This is the rear wall of a cabinet drawer that holds 5 kg. The drawer's sides are 118 mm high and have rebates at their rear ends, 12 mm wide and 4 mm deep, whose floors are 295.5 mm apart. Nails come through the sides into this wall, 33 mm above and below mid-height. The drawer's bottom is a 6 mm sheet centred 9 mm above the lower edge, which has to be held 3.5 mm deep along this wall and puts up to 15 N on it. A fixed board passes 120 mm above the drawer's lower edge. The room is steamy; 3,000 are needed a year.

I make the wall as high as the sides, 118 mm, so the box has one level rim and still clears the board above by 2 mm. A lower wall with the bottom sheet passing beneath it would be easier to assemble, but it would leave the sheet's rear edge hanging on nails. A groove holds it on both faces.

The groove is 6.2 mm wide and 4 mm deep, which gives the sheet 0.2 mm of side play and 0.5 mm at its edge. It leaves 5.9 mm of wood below and 8 mm behind, plenty for 15 N.

Plywood 12 mm thick fills the rebates and hardly moves in damp air. The ends are sawn square at 295.5 mm and seat on the rebates' floors, so the length also sets the width of the box. They need no boring: the nails drive straight in while the glue sets.

The model, in FreeCAD:

```python
"""Drawer back."""

import FreeCAD as App
import Part
from FreeCAD import Vector

INSIDE_W = 332
BASE_H, LEG_FREE = 214, 59
PANEL_T = 6
FIT = 0.2
PLAY = 0.5
GROOVE_W = PANEL_T + FIT
DECK_T, CROSS_H = 15, 18
END_GAP = 2
SLIDE_GAP = 10 + PLAY / 2  # at each side of the drawer, for a slide that is 10 thick and spans up to 10.5
BOX_T = 12
BOX_REBATE = 4
DRAWER_Z = LEG_FREE + CROSS_H + END_GAP
DRAWER_H = BASE_H - DECK_T - END_GAP - DRAWER_Z
BOX_W = INSIDE_W - 2 * SLIDE_GAP
BOX_LIP = BOX_T - BOX_REBATE  # gauged from a side's outer face, so that the sheet's thickness stays out of the slide's gap
BOX_END_L = BOX_W - 2 * BOX_LIP
BOTTOM_Z = 9  # middle of the drawer's bottom, over its lower edge

length = BOX_END_L
thick = BOX_T

wall = Part.makeBox(length, DRAWER_H, thick, Vector(-length / 2, 0, 0))
groove = Part.makeBox(
    length, GROOVE_W, BOX_REBATE,
    Vector(-length / 2, BOTTOM_Z - GROOVE_W / 2, thick - BOX_REBATE),
)

result = wall.cut(groove)
Part.show(result)
```
